One side of a welding robot's forearm is an open channel with a belt and wires in it. It needs a lid that keeps out spatter and dust (IP54) and takes knocks.

Coordinates are x along the forearm, z up, y across; the forearm's flat rim lies at y −104.

- Rim outline: a band round discs (x, z, radius; negative is hollow): (262, −97, 26), (330, −92, 28), (450, −32, 60), (640, −250, −200), (700, 0, 49), (655, −8, 60), (350, 156, −150), (262, −10, 26).
- M5 screws come through the forearm from its far side and reach 8 mm past the rim, at (358, −8), (370, −97), (467, 6), (482, −72), (580, 26), (589, −48).
- Near the wrist axis (700, 0) the wires loop out to y −139.
- The belt runs between y −107.5 and −116.5. The back of its lower strand passes 7.4 mm from the axis of the screw at (589, −48).
- Sealed with liquid gasket.
- The outside should have no edges that catch cables.
- 400 a year.

Spatter and knocks speak against thin plastic, and the curved outline against folded sheet. A shallow A356 tray, sand cast over one core, costs little tooling at 400 a year.

It is 42 mm high. With a 4.5 mm wall the ceiling lies at y −141.5, which leaves 2.5 mm over the wires' loop. The sides lean in by 13° and meet the top in a 10 mm radius: the pattern draws easily and a passing cable slides off.

As the screws come from the forearm's side, the outside has no heads or holes. Inside, six bosses, 6 mm in radius at the rim, stand at the screw points, each tapped 10 mm deep for the 8 mm of screw that arrives. They are drawn out into the nearest side wall, so that none stands as a lone post. Left round, the boss at (589, −48) comes within 1 mm of the belt, and a sand casting can be out by as much, so the belt may rub. That boss therefore has a flat milled along the belt, 5 mm from the screw's axis and 15 mm deep from the rim. This leaves 2.4 mm to the belt and 2.5 mm of metal outside the thread. Apart from that flat, only the rim and the bosses are milled, in one plane. The gasket lies on a 4.5 mm wide land, and also round the hole in each boss, as the screws' holes come in from outside.

The model, in build123d:

```python
"""Belt cover."""

import math
from dataclasses import dataclass, replace
from functools import cache
from build123d import *

FOREARM_L = 700
STOCK = 2.5  # on cast faces that are machined
LEAD_IN = 0.5
PITCH = {3: 0.5, 4: 0.7, 5: 0.8, 6: 1, 8: 1.25, 10: 1.5, 16: 2, 25: 1.5, 32: 1.5}
CLEAR = {3: 3.4, 4: 4.5, 5: 5.5, 6: 6.6, 8: 9, 10: 11, 16: 18}
HEAD = {3: 5.5, 4: 7, 5: 8.5, 6: 10, 8: 13, 10: 16, 16: 24}
WAY = {"+X": Vector(1, 0, 0), "-X": Vector(-1, 0, 0), "+Y": Vector(0, 1, 0), "-Y": Vector(0, -1, 0), "+Z": Vector(0, 0, 1), "-Z": Vector(0, 0, -1)}
CUT = Mode.SUBTRACT


def plane(way, origin=(0, 0, 0)):
    """The work plane at origin that looks that way."""
    return Plane(origin, x_dir=(0, 1, 0) if way[1] == "X" else (1, 0, 0), z_dir=WAY[way])


def place(way, origin=(0, 0, 0), turn=0):
    return plane(way, origin).location * Rot(0, 0, turn)


def point(axis, level, u, v):
    """The point at that level along an axis; u and v are the other two coordinates in the order x, y, z."""
    return Vector({"X": (level, u, v), "Y": (u, level, v), "Z": (u, v, level)}[axis[-1]])


def polar(r, angle, centre=(0, 0)):
    return centre[0] + r * math.cos(math.radians(angle)), centre[1] + r * math.sin(math.radians(angle))


def circle_of(count, pcd, start=0, centre=(0, 0)):
    return [polar(pcd / 2, start + 360 * k / count, centre) for k in range(count)]


def grid(us, vs):
    return [(u, v) for u in us for v in vs]


def rounded(u0, u1, v0, v1, r):
    """The discs at the corners of a rounded rectangle."""
    return [(u0 + r, v0 + r, r), (u1 - r, v0 + r, r), (u1 - r, v1 - r, r), (u0 + r, v1 - r, r)]


def inset(discs, by):
    return [(u, v, r - by) for u, v, r in discs]


def arcs(discs):
    """An outline is a band drawn anticlockwise round discs (u, v, r); r is negative where it is hollow. Gives each disc with the angles at which the band meets and leaves it."""
    normals = [math.degrees(math.atan2(b[1] - a[1], b[0] - a[0]) + math.asin((a[2] - b[2]) / math.dist(a[:2], b[:2]))) - 90 for a, b in zip(discs, discs[1:] + discs[:1])]
    return [(disc, a, a + ((b - a) % 360 if disc[2] > 0 else -((a - b) % 360))) for disc, a, b in zip(discs, normals[-1:] + normals, normals)]


def outline(axis, level, discs):
    if len(discs) == 1:
        return Wire.make_circle(discs[0][2], plane("+" + axis[-1], point(axis, level, *discs[0][:2])))
    bends = [[point(axis, level, *polar(r, t, (u, v))) for t in (a, (a + b) / 2, b)] for (u, v, r), a, b in arcs(discs)]
    return Wire([edge for this, after in zip(bends, bends[1:] + bends[:1]) for edge in (Edge.make_three_point_arc(*this), Edge.make_line(this[2], after[0]))])


def round_off(solid, axis, level, radius):
    return solid.fillet(radius, [e for e in solid.edges() if abs(e.center().dot(WAY["+" + axis[-1]]) - level) < 1e-4]) if radius else solid


def prism(axis, discs, start, end, draft=0, edge=0):
    """An outline drawn along an axis from start to end, narrowing by the draft, with the far edge rounded."""
    near = outline(axis, start, discs)
    if draft:
        solid = Solid.make_loft([near, outline(axis, end, inset(discs, abs(end - start) * math.tan(math.radians(draft))))], ruled=True)
    else:
        solid = Solid.extrude(Face(near), point(axis, end - start, 0, 0))
    return round_off(solid, axis, end, edge)


def pad(axis, discs, start, end, draft=0, edge=0, mode=Mode.ADD):
    add(prism(axis, discs, start, end, draft, edge), mode=mode)


def section(profile):
    """The half section of a round piece from corners (radius, level); a third number rounds the corner, or chamfers it if negative."""
    face = Face(Wire.make_polygon([p[:2] for p in profile]))
    for r, level, size in (p for p in profile if len(p) == 3):
        corner = [face.vertices().sort_by_distance((r, level, 0))[0]]
        face = face.fillet_2d(size, corner) if size > 0 else face.chamfer_2d(-size, -size, corner)
    return face


def revolved(axis, profile, centre=(0, 0), mode=Mode.ADD):
    origin, along, seam = point(axis, 0, *centre), WAY["+" + axis], WAY["+Z" if axis == "X" else "-X"]
    revolve(Plane(origin, x_dir=seam, z_dir=seam.cross(along)) * section(profile), Axis(origin, along), mode=mode)


@dataclass
class Feature:
    """What one tool cuts, in the face that looks that way at that level."""
    way: str
    level: float

    def below(self, depth):
        return self.level - depth if self.way[0] == "+" else self.level + depth


@dataclass
class Facing(Feature):
    """All that stands up to stock above the level, within an outline."""
    discs: list
    stock: float = STOCK + 0.5

    def cut(self):
        pad(self.way, self.discs, self.level, self.below(-self.stock), mode=CUT)


@dataclass
class Pocket(Feature):
    discs: list
    depth: float

    def cut(self):
        pad(self.way, self.discs, self.level, self.below(self.depth), mode=CUT)


class Slot(Pocket):
    """A narrow pocket between two discs, finished on both flanks."""


def zero_notch(way, level, centre, r, angle, depth=6):
    """Each joint has a notch of 6 mm in both its links. A gauge drops into the two when the axis stands at zero, and the encoder is set there"""
    return Slot(way, level, [(*polar(r + out, angle, centre), 3) for out in (-1, 8)], depth)


@dataclass
class Bore(Feature):
    """A round seat, opened from the hole that is there before; a fit is H7 and has a lead-in."""
    centre: tuple
    d: float
    depth: float
    before: float = 0
    fit: bool = False
    lead: float = LEAD_IN

    def cut(self):
        r, floor = self.d / 2, self.below(self.depth)
        mouth = [(r + self.lead, self.level), (r, self.below(self.lead))] if self.fit and self.lead else [(r, self.level)]
        revolved(self.way[1], [(0, self.level), *mouth, (r, floor), (0, floor)], self.centre, CUT)


@dataclass
class Spigot(Feature):
    """A round boss with a lead-in, left standing where the face round it is cut down."""
    centre: tuple
    d: float
    depth: float
    around: float

    def cut(self):
        r, floor = self.d / 2, self.below(self.depth)
        revolved(self.way[1], [(r - LEAD_IN, self.level), (self.around / 2, self.level), (self.around / 2, floor), (r, floor), (r, self.below(LEAD_IN))], self.centre, CUT)


@dataclass
class Holes(Feature):
    """Drilled holes; sink is a counterbore's diameter and depth. A tapped hole is drilled three pitches deeper than its thread."""
    spots: list
    d: float
    depth: float
    sink: tuple = (0, 0)
    pitch: float = 0
    ream: bool = False

    @property
    def drill(self):
        return round(self.d - self.pitch - (0.2 if self.d <= 13 else 0.5) * self.ream + 0.01, 1)

    @property
    def drill_depth(self):
        return self.depth + 3 * self.pitch + self.ream

    def cut(self):
        steps = [(self.d, self.depth), self.sink, (self.drill, self.drill_depth)]
        hole = Part() + [prism(self.way, [(0, 0, d / 2)], self.level, self.below(depth)) for d, depth in dict.fromkeys(steps) if d]
        add([Pos(point(self.way, 0, *spot)) * hole for spot in self.spots], mode=CUT)

    def seats(self, lift=0):
        """Where the screws' heads bear."""
        return [place(self.way, point(self.way, self.below(self.sink[1] - lift), *spot)) for spot in self.spots]

    def threads(self):
        return [{"male": False, "d": self.d, "pitch": self.pitch, "from": list(point(self.way, self.level, *spot)), "to": list(point(self.way, self.below(self.depth), *spot))} for spot in self.spots]


def tapped(way, level, spots, m, depth, sink=(0, 0), pitch=0):
    return Holes(way, level, spots, m, depth, sink, pitch or PITCH[m])


def drilled(way, level, spots, m, depth, sink=0):
    """Clearance holes for screws of that thread."""
    return Holes(way, level, spots, CLEAR[m], depth, (HEAD[m] + 1, sink) if sink else (0, 0))


def spot_faces(way, level, spots, d, depth):
    return Holes(way, level, spots, d, depth, (d, depth))


def machine(features):
    for feature in features:
        feature.cut()


J4_ZERO = 90
BARREL_FRONT = 225
J4_BEARING_X = 190
J4_BEARING_W = 22
J4_BEARING_BORE = 80
J4_INNER_SPOTS = circle_of(10, 97)
ROOT_X, ROOT_SPIGOT = J4_BEARING_X + J4_BEARING_W, 110
J5_AT = (FOREARM_L, 0)
BEAM_FACE_Y, BEAM_CROWN_Y, BEAM_FLOOR_Y, BEAM_BACK_Y, BELT_COVER_Y = -65, -60, -72, -104, -146
BEAM = [(262, -97, 26), (330, -92, 28), (450, -32, 60), (640, -250, -200), (*J5_AT, 49), (655, -8, 60), (350, 156, -150), (262, -10, 26)]
BEAM_SPOTS = [(358, -8), (370, -97), (467, 6), (482, -72), (580, 26), (589, -48)]
MOTOR_BOX_Y = 55
ROOT_COVER_SPOTS = grid((253, 344), (-106, -41))
J5_SEAT_Y = -70
J5_PLATE_Y = -87
BELT_PITCH = 3
BELT_TEETH = 306
J5_PULLEY_TEETH = (30, 40)
PULLEY_R = [teeth * BELT_PITCH / (2 * math.pi) for teeth in J5_PULLEY_TEETH]
BELT_RUN = (BELT_TEETH - sum(J5_PULLEY_TEETH) / 2) * BELT_PITCH / 2
BELT_CENTRES, BELT_SLOPE = BELT_RUN - (PULLEY_R[1] - PULLEY_R[0]) ** 2 / (2 * BELT_RUN), 11
J5_MOTOR_AT = polar(BELT_CENTRES, 180 + BELT_SLOPE, J5_AT)
J5_PLATE_SPOTS = grid((-37, 37), (-15, 15))
WAVE_CASE_SPOTS = circle_of(12, 74)
BEAM_SCREWS = spot_faces("+Y", BEAM_CROWN_Y, BEAM_SPOTS, 11, 12)
BEAM_CLIPS = tapped("-Y", BEAM_FLOOR_Y - 9, [(296, -9), (450, -30), (590, -8)], 5, 13, (16, 3))
BEAM_BONDS = tapped("-Y", BEAM_CLIPS.level, [(400, -52), (535, 4)], 4, 12, BEAM_CLIPS.sink)  # for the earth wires
GUARD_SPOTS = grid((-57,), (-10, 10))
GUARD_TAPS = replace(BEAM_BONDS, spots=[polar(v, BELT_SLOPE + 90, polar(u, BELT_SLOPE, J5_AT)) for u, v in GUARD_SPOTS])
ROOT_WIRE_HOLE = Holes("-Y", BEAM_FLOOR_Y - 2, [(258, -18)], 20, 47, (25, 3), ream=True)
SLEEVE_SEAL, SLEEVE_SEAL_X = (50, 60, 5), 274  # a shaft seal in the forearm's root, which keeps fume and dust from the wiring and the belt
FOREARM_CUTS = [
    Facing("-Y", BEAM_BACK_Y, rounded(230, 755, -128, 58, 30)),
    Pocket("-Y", J5_PLATE_Y - 3, rounded(J5_MOTOR_AT[0] - 50, J5_MOTOR_AT[0] + 52, J5_MOTOR_AT[1] - 30, J5_MOTOR_AT[1] + 40, 8), 3),
    Bore("-Y", J5_PLATE_Y, J5_MOTOR_AT, 58, 22),
    tapped("-Y", J5_PLATE_Y, [(J5_MOTOR_AT[0] + x, J5_MOTOR_AT[1] + z) for x, z in J5_PLATE_SPOTS], 4, 10),
    ROOT_WIRE_HOLE,
    spot_faces("-Y", J5_PLATE_Y - 3, [(330, -45)], 18, 36),
    BEAM_CLIPS, BEAM_BONDS, GUARD_TAPS,
    drilled("-Y", BEAM_BACK_Y, BEAM_SPOTS, 5, 34),
    Facing("+Y", MOTOR_BOX_Y, rounded(238, 360, -122, -26, 5), 8),
    tapped("+Y", MOTOR_BOX_Y, ROOT_COVER_SPOTS, 4, 10),
    Bore("+Y", BEAM_FACE_Y, J5_AT, 86, BEAM_FACE_Y - J5_SEAT_Y, 56),
    Bore("+Y", J5_SEAT_Y, J5_AT, 64, 26, 56, fit=True),
    tapped("+Y", J5_SEAT_Y, [(FOREARM_L + x, z) for x, z in WAVE_CASE_SPOTS], 3, 11),
    BEAM_SCREWS, *[Slot("+Y", BEAM_CROWN_Y, [(x, z - 3, 6), (x, z + 3, 6)], 9) for x, z in BEAM_SPOTS[2:4]],
    zero_notch("+Y", BEAM_FACE_Y, J5_AT, 49, 0, 9),
    Facing("-X", ROOT_X, [(0, 0, 64)], 5),
    Spigot("-X", ROOT_X, (0, 0), ROOT_SPIGOT, BARREL_FRONT + 1 - ROOT_X, 130),
    Bore("-X", ROOT_X, (0, 0), J4_BEARING_BORE, 5, 70, fit=True),
    Bore("-X", ROOT_X + 5, (0, 0), 76, 19, 70),
    Bore("-X", SLEEVE_SEAL_X - 5, (0, 0), SLEEVE_SEAL[1] + 6, 4.5, 54),
    Bore("-X", SLEEVE_SEAL_X - LEAD_IN, (0, 0), SLEEVE_SEAL[1], SLEEVE_SEAL[2] + LEAD_IN, 54, fit=True),
    tapped("-X", ROOT_X, J4_INNER_SPOTS, 5, 15),
    zero_notch("-X", BARREL_FRONT + 1, (0, 0), 63, J4_ZERO, 8),
]
COVER_WALL = 4.5
BELT_FLAT = 5  # from the last screw's axis to the flat that keeps its boss clear of the belt; a 10 mm cutter mills it
BELT_FLAT_CUT = Pocket("+Y", BEAM_BACK_Y, [(*polar(along, BELT_SLOPE, polar(BELT_FLAT + 5, BELT_SLOPE + 90, BEAM_SPOTS[-1])), 5) for along in (-6, 6)], 15)
BELT_COVER_CUTS = [Facing("+Y", BEAM_BACK_Y, FOREARM_CUTS[0].discs), BELT_FLAT_CUT, tapped("+Y", BEAM_BACK_Y, BEAM_SPOTS, 5, 10)]


@cache
def belt_cover_skin():
    return prism("Y", BEAM, BEAM_BACK_Y + STOCK, BELT_COVER_Y, 13, 10)


@cache
def belt_cover_room():
    rim = BEAM_BACK_Y + STOCK
    with BuildPart() as room:
        pad("Y", inset(BEAM, COVER_WALL), rim, BELT_COVER_Y + COVER_WALL, 13, 6)
        for spot in BEAM_SPOTS:
            pad("Y", [(*spot, 7.5), (spot[0], spot[1] + math.copysign(12, spot[1] + 30), 7.5)], BELT_COVER_Y, rim + 1, 2, mode=CUT)
    return room.part


with BuildPart() as cover:
    add(belt_cover_skin())
    add(belt_cover_room(), mode=CUT)
    machine(BELT_COVER_CUTS)

result = cover.part
```
